Design the outer shell of a below-elbow prosthesis, 40 a year, each to its wearer's scan, which gives the skin: 53 mm across at the wrist, up to 103 further back. Distances run from the wrist face, angles from the front, clockwise seen from the hand.

- Wrist: a bonded collar, 50 mm across and 20 long; behind it a 45.5 mm drum reaches 40 mm.
- Limb socket: slides in from the elbow; its straight way out leans 2.5° toward 270° and 2° toward the front. M3 threads at 183 mm/6°, 234/266° and 214/149°, lying 7.5, 5.5 and 8.8 mm under the skin.
- A 22 mm valve tube props the socket. It starts 112 mm back and some 24 mm off the axis, at about 250°, and runs 30 mm toward the wrist and outward at about 29°.
- Charging port at 123 mm/5°, a teardrop of 29 × 19 mm outside, bonded through the wall to a case of 33 × 23 mm inside.
- Controller, 55 × 27 × 9 mm, removable, at 79 mm/180°.

The hand carries 5 kg, 100 mm beyond the wrist. Sweat and rain get inside.

Every shell is different and needs brackets inside, so I sinter it in PA12 in one piece and lacquer it. Bending behind the wrist is 49 N × 140 mm, under 1 MPa in a 3 mm wall, so 3 mm is enough.

At the wrist the skin flares away from the collar. A plain wall would leave the collar's inner end more than 2 mm clear, so the wall thickens inward there and is bored to 50.4 mm, with a groove for the epoxy. Round the front screw it grows to about 5 mm.

Three bosses reach in to the socket's threads. Their end faces lie along the socket's path, so the parts slide onto each other. A 27 mm sleeve with a 22.2 mm bore guides the valve tube. Sintering holds that bore only to about ±0.3 mm, so sintered to size it could come out 0.1 mm too tight for the tube or 0.5 mm slack. I therefore draw it at 21.7 mm, which leaves 0.2 to 0.8 mm to cut; it is reamed to 22.2 mm from outside and kept free of lacquer. The controller slips into a pocket and is held by two sprung fingers, with rails that let water pass under it. Two 3 mm drains open just behind the collar, and a 5 mm hole airs one wing.

The part in FreeCAD (millimetres):

```python
"""Forearm shell. x runs from the wrist face to the elbow, z to the front of the arm; angles run from +z toward -y."""

import math
import FreeCAD as App
import Part
from FreeCAD import Vector

SHELL_WALL, SHELL_STEP = 3, 44
SHELL_ROWS = [(-26.5, 26.5, -26.5, 26.5), (-36, 35, -35.5, 35.5), (-44, 43, -43, 43), (-49, 49, -48, 48),
              (-49, 54, -53, 47), (-43, 52, -52, 42), (-29, 45, -51, 45)]  # y0, y1, z0, z1 at each step
SHELL_RIM = [(188, 1), (192, 0.5), (210, 0.5), (230, 0), (241, 1), (246, 2), (250, 2), (248, 0.5), (233, 1), (223, 0),
             (229, 0), (246, 0), (253, 1), (248, 2.5), (241, 1.5), (227, 2), (208, 2.5), (193, 2.5)]  # x and flare, every 20 deg
WRIST_BUILD_UP, WRIST_BUILD_UP_L = 5.5, 50  # extra wall round the collar
NOTCH_BUILD_UP, NOTCH_BUILD_UP_L, NOTCH_BUILD_UP_ANGLE = 2, 22, 28  # extra wall round the front screw, and how far it spreads
SOCKET_SCREW_LS, SCREW_GRIP, SCREW_BOSS_R = (10, 8), 3.1, 4  # front and side screws
SCREW_SITES = [(183, 6, 7.5, 5.5), (234, 266, 5.5, 7.5),  # x, angle, depth to the socket's anchor, radius of the boss's foot
               (214, 149, 8.8, 10)]  # this boss stands between the paths of the electrode contacts on the socket
WING_HOLE, WING_HOLE_D = (238, 94), 5  # airs the gap behind the near wing
PORT_SITE = (123, 5)
DRAIN_SITES, DRAIN_D = [(21, 150), (21, 240)], 3  # behind the collar, the lowest place of the hanging arm: sweat and rain leave here
SOCKET_ROWS = [(0, -4, 4, -4, 4), (7, -19, 21, -19, 21), (28, -33, 38, -36, 36), (52, -40, 40, -45, 37)]  # x, y0, y1, z0, z1
SOCKET_RINGS = [  # x and radius every 30 deg: belly, condyles, grip above the condyles, brim
    [(66, 37), (72, 37), (82, 38), (88, 40), (87, 45), (87, 49), (89, 47), (90, 46), (89, 42), (85, 38), (78, 37), (70, 36)],
    [(75, 37), (82, 37), (109, 37), (122, 38), (118, 42), (114, 46), (114, 46), (117, 45), (120, 41), (117, 36), (105, 35), (82, 35)],
    [(82, 36), (89, 35), (126, 32), (140, 30), (134, 33), (129, 36), (128, 37), (133, 37), (138, 34), (136, 32), (122, 32), (90, 34)],
    [(86, 37), (94, 35), (137, 31), (152, 32), (143, 35), (138, 33), (137, 34), (142, 35), (150, 36), (151, 39), (132, 40), (96, 37)]]
SOCKET_FLAT = {210: 3, 240: 5, 270: 4.5, 300: 1.5}  # angle and depth of the flat on the body's lower outer side, which lets it pass the shell's wings
FLAT_SHARES = (0, 0, 0.5, 1, 1, 0.5, 0, 0)  # of that depth, at each row and ring
SOCKET_SCREW = 3
SOCKET_SCREW_HEAD = 6.7
VALVE_SITE = (12, 276)  # sites on the socket: percent of the way to the brim, angle
SEAT_H = 8
TUBE_D = 22
GUIDE_D, GUIDE_PLAY, GUIDE_GAP, GUIDE_REACH = 27, 0.2, 1.5, 70  # the shell's sleeve round the tube ends this gap short of the seat
GUIDE_STOCK = 0.5  # the sleeve's bore is sintered this much smaller, then reamed to give the tube its play
COLLAR_D = 50
GLUE_GROOVE = (9, 13, 0.4)
DRUM_L = 40
SLIP = 0.1
DROP = ((5, 9.5), (-9.2, 5.5), 36)  # x and radius of the teardrop's two ends, radius of its flanks
BEZEL_SEAT = -1.2
PRINT_GAP = 0.3
PORT_PAD = -3.5
BUTTON_Z = -5.2
PORT_CASE_INSET = -2
NECK_INSET = 1.4
PORT_LUG_R = 2.4
PORT_SCREWS = [(x, y) for x in (-9, 13.5) for y in (-8.7, 8.7)]
CASE_L = 55
CASE_W = 27
CASE_H = 9
CRADLE_SITE, CRADLE_DEPTH, CRADLE_WALL, POCKET_L, RAIL_Y, RAIL_STOP = (79, 180), 10.8, 1.5, 7, 9, 2.2
FINGER_X, FINGER_W, FINGER_T, FINGER_BARB = -21, 6, 1.1, 0.7


def pose(x, y, z, yaw, pitch, roll):
    return App.Placement(Vector(x, y, z), App.Rotation(yaw, -pitch, roll))


SEATED = pose(116, 1, -10, 4.5, 9.5, 0)  # the socket's place in the closed shell
WAY_OUT = pose(0, 0, 0, 2.5, 2, 0).multVec(Vector(1, 0, 0))  # and its straight way out


def spline(values, closed=False):
    """A cubic spline through evenly spaced rows of numbers, as a function of the row's index."""
    count, poles = len(values), [tuple(v) for v in values]
    for _ in range(20):
        for i in range(count) if closed else range(1, count - 1):
            poles[i] = tuple((6 * v - a - b) / 4 for v, a, b in zip(values[i], poles[i - 1], poles[(i + 1) % count]))
    if not closed:
        poles += [tuple(2 * a - b for a, b in zip(poles[i], poles[j])) for i, j in ((-1, -2), (0, 1))]

    def at(t):
        i = math.floor(t) if closed else min(max(math.floor(t), 0), count - 2)
        f = t - i
        weights = ((1 - f) ** 3, 3 * f ** 3 - 6 * f * f + 4, -3 * f ** 3 + 3 * f * f + 3 * f + 1, f ** 3)
        near = [poles[(i + k) % len(poles)] for k in range(-1, 3)]
        return tuple(sum(w * v for w, v in zip(weights, column)) / 6 for column in zip(*near))
    return at


def on_ellipse(x, y0, y1, z0, z1, angle, more=0):
    a = math.radians(angle)
    return (x, (y0 + y1) / 2 - ((y1 - y0) / 2 + more) * math.sin(a), (z0 + z1) / 2 + ((z1 - z0) / 2 + more) * math.cos(a))


shell_row = spline(SHELL_ROWS)
shell_rim = spline(SHELL_RIM, closed=True)
socket_sections = [12 * [row] for row in SOCKET_ROWS] + [[(x, -r, r, -r, r) for x, r in ring] for ring in SOCKET_RINGS]
socket_hoops = [spline([on_ellipse(*row, 30 * k, -share * SOCKET_FLAT.get(30 * k, 0)) for k, row in enumerate(section)], closed=True)
                for section, share in zip(socket_sections, FLAT_SHARES)]


def shell_skin(u, angle):
    """A point of the shell's outside; u runs from the wrist (0) to the rim (1)."""
    length, flare = shell_rim(angle / 20)
    return Vector(*on_ellipse(u * length, *shell_row(u * length / SHELL_STEP), angle, flare * u ** 16))


def socket_rib(angle):
    return spline([hoop(angle / 30) for hoop in socket_hoops])


def socket_skin(u, angle):
    """A point of the socket's outside; u runs from the closed end (0) to the brim (1)."""
    return Vector(*socket_rib(angle)(u * (len(socket_hoops) - 1)))


def tangent_plane(skin, u, angle):
    """The plane that touches a skin: x toward the elbow, z outward."""
    along = (skin(u + 1e-4, angle) - skin(u - 1e-4, angle)).normalize()
    around = (skin(u, angle + 0.01) - skin(u, angle - 0.01)).normalize()
    out = around.cross(along).normalize()
    return App.Placement(skin(u, angle), App.Rotation(along, out.cross(along), out, "ZXY"))


def on_shell(x, angle):
    return tangent_plane(shell_skin, x / shell_rim(angle / 20)[0], angle)


def on_socket(percent, angle):
    return tangent_plane(socket_skin, percent / 100, angle)


def shell_wall(u, angle):
    x, (screw_x, screw_angle, *_) = shell_skin(u, angle).x, SCREW_SITES[0]
    away = math.hypot((x - screw_x) / NOTCH_BUILD_UP_L, math.remainder(angle - screw_angle, 360) / NOTCH_BUILD_UP_ANGLE)
    return SHELL_WALL + WRIST_BUILD_UP * max(0, 1 - x / WRIST_BUILD_UP_L) ** 2 + NOTCH_BUILD_UP * math.exp(-away ** 2)


def wall(skin, thickness, crown, start=0.0, hoops=28):
    """The wall under a skin: lofts of its outside, its crowned rim and its inside."""
    def hoop(points):
        curve = Part.BSplineCurve()
        curve.interpolate(Points=points, PeriodicFlag=True, Parameters=[float(k) for k in range(len(points) + 1)])
        return Part.Wire([curve.toShape()])

    rows = [start + (1 - start) * k / hoops for k in range(hoops + 1)]
    grid = [[(tangent_plane(skin, u, a), thickness(u, a)) for a in range(185, 545, 10)] for u in rows]
    outside = [hoop([p.Base for p, _ in row]) for row in grid]
    inside = [hoop([p.multVec(Vector(0, 0, -t)) for p, t in row]) for row in grid]
    rim = [hoop([p.multVec(Vector(crown * math.sin(a), 0, -t * (1 - math.cos(a)) / 2)) for p, t in grid[-1]])
           for a in map(math.radians, (45, 90, 135))]
    faces = Part.makeLoft([outside[0], inside[0]], False, True).Faces
    for wires in (outside, [outside[-1], *rim, inside[-1]], inside):
        faces += Part.makeLoft(wires, False, False, False, 8).Faces
    skins = Part.makeCompound(faces)
    skins.sewShape()
    solid = Part.makeSolid(skins.Shells[0])
    if not solid.isValid():
        solid.fix(1e-7, 1e-7, 1e-7)
    return solid


def screw_place(x, angle, depth):
    """Where a boss of the shell meets its anchor. Both faces lie along the socket's way, so they slide onto each other."""
    skin = on_shell(x, angle)
    out = skin.Rotation.multVec(Vector(0, 0, 1))
    out = (out - WAY_OUT * WAY_OUT.dot(out)).normalize()
    return App.Placement(skin.Base - out * depth, App.Rotation(WAY_OUT, out.cross(WAY_OUT), out, "ZXY"))


def placed(shape, place):
    return shape.transformed(place.toMatrix())


GUIDE = SEATED * on_socket(*VALVE_SITE) * pose(0, 0, SEAT_H, 0, 0, 0)  # the valve tube's place in the closed shell
CRADLE = on_shell(*CRADLE_SITE) * App.Placement(Vector(0, 0, -CRADLE_DEPTH), App.Rotation(Vector(0, 1, 0), 180))  # the controller's place there


def stepped(start, *steps, edge=0.2, bore=False):
    """The (r, z) contour of a turned face from steps of (diameter, z at its end). Outer corners are chamfered; a low step is a taper."""
    points, side = [], -1 if bore else 1
    for k, (d, end) in enumerate(steps):
        for j, z, inward in ((k - 1, start, 1), (k + 1, end, -1)):
            rise = side * (d - steps[j][0]) / 2 if 0 <= j < len(steps) else d
            cut = min(edge, 0.4 * rise)
            if cut <= 0 or rise < 0.25:
                points.append((d / 2, z + 0.3 * inward * (cut > 0)))
            else:
                points += [(d / 2 - side * cut, z), (d / 2, z + cut * inward)][::inward]
        start = end
    return points


def teardrop_arcs(inset, z=0.0):
    """The port's outline, anticlockwise: two round ends joined by tangent arcs, each by three points."""
    (x1, r1), (x2, r2), flank = DROP
    cx = ((flank - r2) ** 2 - (flank - r1) ** 2 + x1 ** 2 - x2 ** 2) / (2 * (x1 - x2))
    cy = math.sqrt((flank - r1) ** 2 - (cx - x1) ** 2)

    def touch(x, side):
        return Vector(cx, -side * cy, z) + Vector(x - cx, side * cy, 0).normalize() * (flank - inset)

    return [(touch(x1, -1), Vector(x1 + r1 - inset, 0, z), touch(x1, 1)), [touch(x, 1) for x in (x1, 0, x2)],
            (touch(x2, 1), Vector(x2 - r2 + inset, 0, z), touch(x2, -1)), [touch(x, -1) for x in (x2, 0, x1)]]


def teardrop(inset, z, height):
    face = Part.Face(Part.Wire([Part.Arc(*arc).toShape() for arc in teardrop_arcs(inset, z)]))
    return face.extrude(Vector(0, 0, height))


def shell_fittings():
    """The valve tube's guide and the controller's cradle, grown out to the middle of the shell's wall"""
    half_l, half_w, half_h, root = CASE_L / 2 + PRINT_GAP, CASE_W / 2 + PRINT_GAP, CASE_H / 2 + PRINT_GAP, 2 * CRADLE_DEPTH

    def block(x, y, z, length, width):
        """A box of the cradle, centred on x and y, from z out to the root"""
        return placed(Part.makeBox(length, width, root, Vector(x - length / 2, y - width / 2, z - root)), CRADLE)

    part = placed(Part.makeCylinder(GUIDE_D / 2, GUIDE_REACH, Vector(0, 0, GUIDE_GAP)), GUIDE)
    part = part.fuse(block(half_l + (CRADLE_WALL - POCKET_L) / 2, 0, half_h + CRADLE_WALL,
                           POCKET_L + CRADLE_WALL, 2 * (half_w + CRADLE_WALL)))  # pocket for the closed end
    part = part.cut(block(half_l - POCKET_L, 0, half_h, 2 * POCKET_L, 2 * half_w))
    part = part.cut(block(half_l, 0, -CASE_H / 2, POCKET_L, RAIL_Y))  # water runs under the controller, between the rails, and out of the pocket
    for side in (-1, 1):
        # rail with a stop behind the end cap
        rail = block(0, side * RAIL_Y, -CASE_H / 2, 2 * half_l + CRADLE_WALL, 2 * CRADLE_WALL)
        stop = block(-half_l - CRADLE_WALL / 2, side * RAIL_Y, RAIL_STOP - CASE_H / 2, CRADLE_WALL, 2 * CRADLE_WALL)
        # sprung finger; its barb slopes both ways
        tip, back = CASE_W / 2 - FINGER_BARB, half_w + FINGER_T
        outline = [(half_w, -root), (back, -root), (back, half_h + 1.6), (half_w, half_h + 1.6), (tip, half_h - 0.3), (half_w, half_h - 1.2)]
        points = [Vector(FINGER_X - FINGER_W / 2, side * y, z) for y, z in outline]
        finger = Part.Face(Part.makePolygon(points + points[:1])).extrude(Vector(FINGER_W, 0, 0))
        part = part.fuse([rail, stop, placed(finger, CRADLE)])
    part = part.removeSplitter()
    sections = []
    for k in range(2, 7):
        y0, y1, z0, z1 = shell_row(k / 2)
        circle = Part.makeCircle((y1 - y0 - SHELL_WALL) / 2)
        circle.Placement = App.Placement(Vector(k / 2 * SHELL_STEP, (y0 + y1) / 2, (z0 + z1) / 2), App.Rotation(Vector(1, 1, 1), 120))
        sections.append(Part.Wire([circle]))
    return part.common(Part.makeLoft(sections, True, False, False, 8))


port, fittings = on_shell(*PORT_SITE), shell_fittings()
part = wall(shell_skin, shell_wall, 0.9, start=-0.03)
part = part.cut(Part.makeBox(20, 200, 200, Vector(-20, -100, -100)))
seat = COLLAR_D + 4 * SLIP
bore = stepped(-1, (seat + 0.4, 0), (seat, GLUE_GROOVE[0]), (seat + 2 * GLUE_GROOVE[2], GLUE_GROOVE[1]), (seat, DRUM_L), bore=True)
profile = [Vector(x, r, 0) for r, x in [*bore, (0, DRUM_L), (0, -1), bore[0]]]
part = part.cut(Part.Face(Part.makePolygon(profile)).revolve(Vector(0, 0, 0), Vector(1, 0, 0), 360))
part = part.fuse(fittings)

guide_r = (TUBE_D + GUIDE_PLAY - GUIDE_STOCK) / 2
part = part.cut(placed(Part.makeCylinder(guide_r, GUIDE_REACH), GUIDE))


def on_guide_bore(edge):
    points = [GUIDE.inverse().multVec(p) for p in edge.discretize(9)]
    return all(abs(math.hypot(p.x, p.y) - guide_r) < 0.01 for p in points)


# the mouth of the guide in the shell's outside
mouth = [e for e in part.Edges if not e.Degenerated and isinstance(e.Curve, Part.BSplineCurve) and on_guide_bore(e)]
part = part.makeFillet(0.6, mouth)

part = part.fuse(placed(teardrop(PORT_CASE_INSET - 1.5, BUTTON_Z, 2.5), port))  # pad, with a flat seat for the port's case
part = part.cut(placed(teardrop(PORT_CASE_INSET - PRINT_GAP, PORT_PAD, -4), port))
for x, y in PORT_SCREWS:
    part = part.cut(placed(Part.makeCylinder(PORT_LUG_R + PRINT_GAP, 4, Vector(x, y, PORT_PAD - 4)), port))
part = part.cut(placed(teardrop(-PRINT_GAP, BEZEL_SEAT, 3), port))
part = part.cut(placed(teardrop(NECK_INSET - PRINT_GAP, 0, BUTTON_Z), port))

holes = [(WING_HOLE, WING_HOLE_D, 2 * SHELL_WALL)] + [(site, DRAIN_D, SHELL_WALL + WRIST_BUILD_UP) for site in DRAIN_SITES]
for site, d, depth in holes:
    # each hole starts 1 mm outside the skin
    part = part.cut(placed(Part.makeCylinder(d / 2, depth + 1, Vector(0, 0, -depth)), on_shell(*site)))

for k, (x, angle, depth, foot) in enumerate(SCREW_SITES):
    place = screw_place(x, angle, depth)
    part = part.fuse(placed(Part.makeCone(SCREW_BOSS_R, foot, depth - SHELL_WALL + 1), place))
    head_z, head_r = SOCKET_SCREW_LS[k > 0] - SCREW_GRIP, SOCKET_SCREW_HEAD / 2
    hole = Part.makeCylinder(SOCKET_SCREW / 2 + 0.2, depth + 1, Vector(0, 0, head_z - depth - 1))
    countersink = Part.makeCone(0, head_r, head_r, Vector(0, 0, head_z - head_r))
    head = Part.makeCylinder(head_r + 0.2, depth, Vector(0, 0, head_z))
    for tool in (hole, countersink, head):
        part = part.cut(placed(tool, place))

result = part.removeSplitter()
Part.show(result)
```
